Each arm of a drone ends in a 35 mm carbon tube, gripped at two places between a lower and an upper plate. This piece is the upper half of one grip.
- The plates' inner faces are 50 mm apart, with the tube's axis midway.
- The lower half ends 0.2 mm below the axis.
- Two M4 bolts come up through the lower half, 22.5 mm each side of the axis, and reach at least 7.8 mm into this piece. They must hold the tube before the upper plate is on.
- The upper plate is then fixed by two M4 screws at the same places, reaching 8 mm down.
- The tube pushes up with at most 2.0 kN.
- The next grip is 46 mm away along the tube.
- Outdoor use; 1,200 a year.

The bolts from below and the screws from above share two positions, so one M4 thread right through serves both. The bolts draw the cap onto the tube first; the upper plate can come later.

The cap is a block 54 mm wide, 24.8 mm high and 8 mm along the tube, with a half-round seat of 35 mm diameter. It ends 0.2 mm above the axis. With the lower half this leaves a 0.4 mm gap, so the bolts squeeze the tube before the halves can meet.

At 2.0 kN the seat presses on the carbon with 2,000 / (35 × 8) = 7 MPa, which the laminate bears. Above the tube 7.5 mm of metal remains, and 3 mm between thread and seat.

It is milled from 6061-T6, tumbled to take off the edges, and anodised.

The part in build123d (millimetres):

```python
"""Clamp cap. Tapped right through: bolts from below draw it onto the tube, and the upper plate is screwed to it later.
Drawn upside down: the tube's axis is z, and the face under the upper plate is at y = -25."""

from build123d import *

PLATE_GAP = 50
CLAMP_W = 54
CLAMP_T = 8
CLAMP_SPLIT = 0.4
CLAMP_BOLT = 22.5
TUBE_D = 35
CUT = Mode.SUBTRACT


def both_sides(spots):
    return [(side * x, *rest) for x, *rest in spots for side in (1, -1)]


def clamp_outline():
    with BuildSketch() as half:
        with Locations((0, -CLAMP_SPLIT / 2)):
            Rectangle(CLAMP_W, (PLATE_GAP - CLAMP_SPLIT) / 2, align=(Align.CENTER, Align.MAX))
        Circle(TUBE_D / 2, mode=CUT)
    return half.sketch


bolt_hole = 4

with BuildPart() as clamp:
    extrude(clamp_outline(), CLAMP_T / 2, both=True)
    with Locations(Plane.XZ):
        with Locations(*both_sides([(CLAMP_BOLT, 0)])):
            Hole(bolt_hole / 2)

result = clamp.part
```
